Turning a handwheel tilts the head of a welding positioner through this worm. When the welder lets go, the head must stay put without a brake. Positions are from the middle of the thread.

- Gear sector: 70 teeth to the full circle, module 2, 20° pressure angle, axis 83 mm away, tip radius 72 mm. Its teeth have no throat, so they touch the worm almost at a point.
- The head puts up to 70 N m on the sector. Greased friction coefficient: about 0.12.
- Hand force: at most 80 N, on a grip at 45 mm radius.
- Bearings: a 20 mm bush from 42 to 57 mm on each side, and inside each a thrust ball bearing, 20 x 35 x 10 mm.
- Handwheel: hub from 112 to 139 mm, 12 mm bore with a 4 mm keyway. The grip ends 77 mm past the hub's inner face.
- 1,000 a year.

Holding the load decides the thread. The sector's pitch radius is 70 mm, which leaves 13 mm for the worm, so its pitch diameter is 26 mm. One start gives a lead angle of atan(2/26) = 4.4°, below the friction angle of about 7°. Two starts would give 8.7° and run back.

With an efficiency of 0.37, the grip needs 70 / (70 x 0.37 x 0.045) = 60 N.

Point contact wears soft steel, so the worm is C45 with its thread induction hardened. It is turned from one bar, and the journals are ground to 19.96 mm.

The thread is 32 mm long. Beside it the shaft drops to 20.5 mm, just under the thread's root, so the threading tool can run out. Collars of 29 mm seat the thrust bearings 32 mm from the middle. The balls run on a circle of about 27.5 mm, and bearing catalogues ask for a shoulder of at least 29 mm behind this washer. A 27 mm collar would be 2 mm too small and end just inside the balls. At 29 mm the collars still clear the sector by 2 mm.

The 12 mm end sees 80 N x 77 mm of bending, about 36 MPa on the full section and 45 MPa at the keyway. It stops 1 mm inside the hub, so a washer and an M5 screw clamp the handwheel against its shoulder.

The model, in CadQuery:

```python
"""Tilt worm."""

from math import pi, radians, tan
import cadquery as cq

PITCH = {3: 0.5, 4: 0.7, 5: 0.8, 6: 1, 8: 1.25, 10: 1.5}
CORE = {3: 2.5, 4: 3.3, 5: 4.2, 6: 5, 8: 6.8, 10: 8.5}
KEY = {12: (4, 4, 2.5, 1.8), 15: (5, 5, 3, 2.3), 18: (6, 6, 3.5, 2.8), 30: (8, 7, 4, 3.3)}  # DIN 6885 by shaft: wide, high, in shaft, in hub
THRUST_BEARING = (20, 35, 10)
WORM_BUSH = (20, 26, 15)
TILT_M = 2
TILT_WORM_D = 26
TILT_THREAD = 32
TILT_NECK = 20.5
TILT_COLLAR_D = 29  # the least shoulder for the thrust bearing's washer
TILT_COLLAR_T = 4
BLOCK_Y = 42
BLOCK_T = 15
WHEEL_AT = 112
WHEEL_HUB_L = 27
WHEEL_BORE = 12
GRIP_ANGLE = 50


def boss(d, z0, z1):
    return cq.Workplane("XY", origin=(0, 0, z0)).circle(d / 2).extrude(z1 - z0)


def tapped(body, d, z0, z1):
    """A blind thread from z0 to z1, drilled two pitches further."""
    end = z1 + (2 if z1 > z0 else -2) * PITCH[d]
    return body.cut(boss(d, z0, z1)).cut(boss(CORE[d], z1, end))


def keyseat(body, d, z, length):
    """A shaft's keyway, on +x."""
    wide, _, deep, _ = KEY[d]
    slot = cq.Workplane("YZ", origin=(d / 2 - deep, 0, z)).slot2D(length, wide, 90).extrude(deep)
    return body.cut(slot)


def worm_thread(body, m, d, length, mesh=0):
    """One right-hand start with 20 degree flanks; at z = 0 the groove's middle lies mesh degrees round from +x."""
    lead, root, tip = pi * m, d / 2 - 1.25 * m, d / 2 + m + 0.2
    half = lambda r: lead / 4 + (r - d / 2) * tan(radians(20))
    groove = (
        cq.Workplane("XZ")
        .polyline([(root, -half(root)), (tip, -half(tip)), (tip, half(tip)), (root, half(root))])
        .close()
        .sweep(cq.Wire.makeHelix(lead, lead, d / 2), isFrenet=True)
        .rotate((0, 0, 0), (0, 0, 1), mesh)
    )
    turns = int(length / 2 / lead) + 1
    for k in range(-turns - 1, turns + 1):
        body = body.cut(groove.translate((0, 0, k * lead)))
    return body


CRANK_END, CRANK_KEY = WHEEL_AT + WHEEL_HUB_L - 1, (WHEEL_AT + 12, 16)
TILT_SHOULDER, TILT_JOURNAL = BLOCK_Y - THRUST_BEARING[2], WORM_BUSH[0] - 0.04

worm = boss(TILT_WORM_D + 2 * TILT_M, -TILT_THREAD / 2, TILT_THREAD / 2)
worm = worm_thread(worm, TILT_M, TILT_WORM_D, TILT_THREAD, 90 - GRIP_ANGLE)
worm = worm.union(boss(TILT_NECK, -TILT_SHOULDER, TILT_SHOULDER))
for s in (-1, 1):
    worm = worm.union(boss(TILT_COLLAR_D, s * (TILT_SHOULDER - TILT_COLLAR_T), s * TILT_SHOULDER))  # for thrust bearing 51104
worm = worm.union(boss(TILT_JOURNAL, -BLOCK_Y - BLOCK_T - 2, WHEEL_AT))
worm = worm.union(boss(WHEEL_BORE - 0.03, WHEEL_AT, CRANK_END))
worm = worm.faces("<Z or >Z").edges().chamfer(0.5)
worm = keyseat(worm, WHEEL_BORE, *CRANK_KEY)
worm = tapped(worm, 5, CRANK_END, CRANK_END - 11)

result = worm
```
